- Fixed shelf for media players in the open bay of a TV cabinet. It also spaces the bay's two uprights.
- The uprights' faces are 400 mm apart. At mid-height each has three 6 mm holes, 12 deep, 50, 210 and 338 mm from the cabinet's front.
- The cabinet's back begins 388 mm from the front. The front edge takes 1 mm edging that finishes level with the uprights.
- The bay is 365 mm high, and at least 170 mm must stay clear above and below.
- Load 5 kg, spread, for years; sag under 3 mm.
- Both faces and the front edge are seen, and no fixing may show.
- 2,000 a year.

The clear heights allow up to 25 mm of thickness, but stiffness doesn't need it. A 15 mm MDF shelf 387 deep has I = 109,000 mm⁴. With E = 3000 MPa, 50 N spread over 400 mm sags it 0.13 mm, so even years of creep stay far below 3 mm. It leaves 175 mm above and below.

Glued dowels keep the joints out of sight. Each end has three 6 mm holes in mid-thickness, with 4.5 mm of board on either side. They are 20 deep: a 30 mm dowel set 11.5 mm into the upright leaves 1.5 mm for glue.

The board is beech-veneered on both faces, since both are seen. It is trimmed square to 400 x 387 mm, because its length sets the bay's width, and then bored at both ends on a jig.

CAD program (CadQuery, mm):

```python
"""Centre shelf."""

import cadquery as cq

BOTH = (-1, 1)
BOARD = 15  # MDF, bought with 0.5 beech veneer on both faces, and listed as MDF
OPEN_BAY_W = 400
LIPPING = 1
BACK_Y = 388
DOWEL_D = 6
DOWEL_YS = (50, 210, 338)
DOWEL_EDGE_DEPTH = 20


length = OPEN_BAY_W

panel = cq.Workplane("XY", origin=(0, LIPPING, 0)).box(
    length, BACK_Y - LIPPING, BOARD, centered=(True, False, False)
)

# dowel holes in both ends of the panel
for side in BOTH:
    dowels = (
        cq.Workplane("YZ", origin=(side * length / 2, 0, BOARD / 2))
        .pushPoints([(y, 0) for y in DOWEL_YS])
        .circle(DOWEL_D / 2)
        .extrude(-side * DOWEL_EDGE_DEPTH)
    )
    panel = panel.cut(dowels)

result = panel
```
